- Closes the underside of a 650 g robot car and carries its two ball casters and its line sensor.
- Measure from the middle of the front edge, on the underside: y rearward, z up, in mm. The floor is at z −15.
- Body above: 95 × 150 outline, M3 threads at (±24, 9) and (±24, 141). The threads are rivet nuts in lips that reach 19 in from each end, 2.3 above the datum. The nuts' heads, 8 across, come down to 1.5, and the plate bears on them. A notch in each lip leaves x ±16 free over y 7 to 19 and 131 to 143.
- Casters: two equal units 15 high, 22 × 15.6 in plan, centred at (0, 12) and (0, 130), each held by 2.2 screws from above, 17 apart across. The front ball runs on the floor; the rear one must hang 3.5 clear of it.
- Line sensor: board 66 × 23 × 1.6, centred at (0, 64.5), underside at z −0.1, on 2 high spacers with M3 screws at (±19.5, 71.5). On its top a socket 18 wide and its plug fill y 66 to 78; the ribbon rises into the body.
- Motors overhead leave 5.3 above the datum beyond x ±27.
- Either ball may briefly take the whole weight, 6.4 N.
- Indoor use; 3,000 a year.

Three things hang from this plate at two heights, so the sheet itself makes the steps. It is 1.5 mm aluminium 5052-H32, punched and embossed on a turret press, then anodised. That needs small forming tools but no full-size die.

Both pockets rise 3.5 mm with 45° walls. The rear one has a flat of 23 × 17, just enough for the caster's 22 × 15.6, and lifts that ball 3.5 clear of the floor without a second type of caster. The other has a flat of 65 × 32. With the 2 mm spacers and the 1.6 mm board, it brings the sensor's underside to 3.5 − 3.6 = −0.1.

The embossed tops reach 5.0, under the 5.3 left by the motors. The rear pocket is 30 × 24 at its foot, which stays 1 inside the notch in the body's lip. A window of 21 × 18 passes the sensor's socket and ribbon. M3 holes are 3.4, which leaves play for the body above, and caster holes are 2.4.

CAD program (CadQuery, mm):

```python
"""Bottom plate. Origin: the middle of the front edge, on the underside."""

import cadquery as cq

M3_WIDE_HOLE = 3.4
M2_HOLE = 2.4
SHEET = 1.5
BODY_W = 95
BODY_L = 150
CORNER_R = 1.5
LIP_SCREW_X, LIP_SCREW_IN = 24, 9
LIP_SCREWS = [(side * LIP_SCREW_X, y) for y in (LIP_SCREW_IN, BODY_L - LIP_SCREW_IN) for side in (-1, 1)]
POCKET_H = 3.5  # of the two pockets that are embossed up into the bottom plate
CASTER_Y, REAR_CASTER_Y = 12, 130
CASTER_POCKET = (23, 17, 6)  # width, length and corner radius of its flat
CASTER_PITCH = 17
CASTER_HOLES = [(-CASTER_PITCH / 2, 0), (CASTER_PITCH / 2, 0)]
LINE_Y = 64.5
LINE_POCKET, LINE_POCKET_Y = (65, 32, 3), LINE_Y + 5
LINE_WINDOW_W, LINE_WINDOW_L, LINE_WINDOW_R, LINE_WINDOW_Y = 21, 18, 2, LINE_Y + 10  # for its socket and ribbon
LINE_HOLES = [(-19.5, 7), (19.5, 7)]


def emboss(y, z, width, length, corner):
    """Stands on z, with walls at 45 degrees up to a flat of that size."""
    foot = (
        cq.Sketch()
        .rect(width + 2 * POCKET_H, length + 2 * POCKET_H)
        .vertices()
        .fillet(corner + POCKET_H)
    )
    return cq.Workplane("XY", origin=(0, y, z)).placeSketch(foot).extrude(POCKET_H, taper=45)


POCKETS = [(LINE_POCKET_Y, *LINE_POCKET), (REAR_CASTER_Y, *CASTER_POCKET)]
BOTTOM_M3_HOLES = LIP_SCREWS + [(x, LINE_Y + y) for x, y in LINE_HOLES]
BOTTOM_M2_HOLES = [(x, y) for y in (CASTER_Y, REAR_CASTER_Y) for x, _ in CASTER_HOLES]

plate = (
    cq.Workplane("XY")
    .box(BODY_W, BODY_L, SHEET, centered=(True, False, False))
    .edges("|Z")
    .fillet(CORNER_R)
)
for y, *flat in POCKETS:
    plate = plate.union(emboss(y, SHEET, *flat)).cut(emboss(y, 0, *flat))

window = (
    cq.Workplane("XY", origin=(0, LINE_WINDOW_Y, 0))
    .box(LINE_WINDOW_W, LINE_WINDOW_L, POCKET_H + SHEET, centered=(True, True, False))
    .edges("|Z")
    .fillet(LINE_WINDOW_R)
)
m3_holes = cq.Workplane("XY").pushPoints(BOTTOM_M3_HOLES).circle(M3_WIDE_HOLE / 2).extrude(POCKET_H + SHEET)
m2_holes = cq.Workplane("XY").pushPoints(BOTTOM_M2_HOLES).circle(M2_HOLE / 2).extrude(POCKET_H + SHEET)

result = plate.cut(m3_holes).cut(m2_holes).cut(window)
```
